Background: the rover's front deck lies across two suspension towers. This part fills the space between a tower's top and the deck. Two are needed.

Datum: the tower's top face is z = 0; y runs across the rover from its middle; x runs to the rear from the line through the tower's two pilot holes.

- The tower offers two flat tops, 8 mm wide, centred at y = ±16, each with a pilot hole for a 2.9 mm tapping screw.
- The deck's underside is at z = 10.2; the same screws come down through it.
- The deck is 190 mm wide and should be supported over at least two thirds of that.
- At a landing the deck presses with about 110 N on each tower.
- Kit parts are to be clipped on above the dampers: a 4.8 mm hole along y is wanted at y = ±64, x = -14, z = -1. It takes a friction pin with a 5.7 mm collar.
- The damper's head and its mount, below that hole, reach up to z = -6.

A bar 136 mm long and 8 mm wide fills the 10.2 mm gap and supports 72 % of the deck's width. Two 3.3 mm holes at y = ±16 let the deck's screws pass into the tower, so one pair of screws clamps all three.

Outboard of the tower the bar is a cantilever. I pocket it from above, leaving walls and floor of 1.6 mm. With the load spread along the bar, the overhang carries about 39 N at 24 mm, which gives roughly 14 MPa in this trough section. The open pockets also let loose powder out after printing.

The kit holes lie forward of the bar and below its base, so at each end a round-ended ear of beam section slopes down to them. Its underside stays 1.2 mm above the damper's head.

PA12, printed: with ears and pockets it would take several milling set-ups, for two pieces. The ear holes are reamed for their pins.

The model, in CadQuery:

```python
"""Deck bearer."""

import math
import cadquery as cq

PITCH, BEAM_W, BEAM_T = 8, 7.6, 8
BEAM_R = BEAM_W / 2
PIN_HOLE, PIN_RECESS, PIN_RECESS_DEPTH = 4.8, 6, 1  # the holes that take a pin or post are reamed
INNER = 2 * PITCH
CROWN_Z = 191
M3_CLEAR = 3.3
FRONT_DECK_Z = 205
BEARER_HALF = 68
EAR_Y, EAR_AT = BEARER_HALF - BEAM_T / 2, (-14, -1)  # a beam end with a pin in it stands out from the bearer, above each front damper


def both(size):
    return -size, size


def bar(a, b, thick=BEAM_T, width=BEAM_W):
    """A round-ended bar of beam section between two hole centres."""
    angle = math.degrees(math.atan2(b[1] - a[1], b[0] - a[0]))
    return (
        cq.Workplane("XZ")
        .center((a[0] + b[0]) / 2, (a[1] + b[1]) / 2)
        .slot2D(math.dist(a, b) + width, width, angle)
        .extrude(thick / 2, both=True)
    )


def pin_hole(body, at):
    """Beam hole, recessed at both faces for a pin's collar and lip."""
    origin = (at[0], 0, at[1])
    return (
        body.faces("<Y").workplane(origin=origin)
        .cboreHole(PIN_HOLE, PIN_RECESS, PIN_RECESS_DEPTH)
        .faces(">Y").workplane(origin=origin)
        .circle(PIN_RECESS / 2).cutBlind(-PIN_RECESS_DEPTH)
    )


def make_deck_bearer():
    height = FRONT_DECK_Z - CROWN_Z - BEAM_R
    bearer = (
        cq.Workplane("XY")
        .box(BEAM_T, 2 * BEARER_HALF, height, centered=(True, True, False))
        .edges("|Z").fillet(1)
    )
    ear = pin_hole(bar(EAR_AT, (0, height / 2)), EAR_AT)
    for y in both(EAR_Y):
        bearer = bearer.union(ear.translate((0, y, 0)))

    # pockets
    start, end = INNER + 5, BEARER_HALF - 3
    bearer = (
        bearer.faces(">Z").workplane(origin=(0, 0, 0))
        .pushPoints([(0, y) for y in both((start + end) / 2)])
        .rect(BEAM_T - 2 * 1.6, end - start)
        .cutBlind(-(height - 1.6))
    )
    return (
        bearer.faces(">Z").workplane(origin=(0, 0, 0))
        .pushPoints([(0, y) for y in both(INNER)])
        .hole(M3_CLEAR)
    )


result = make_deck_bearer()
```
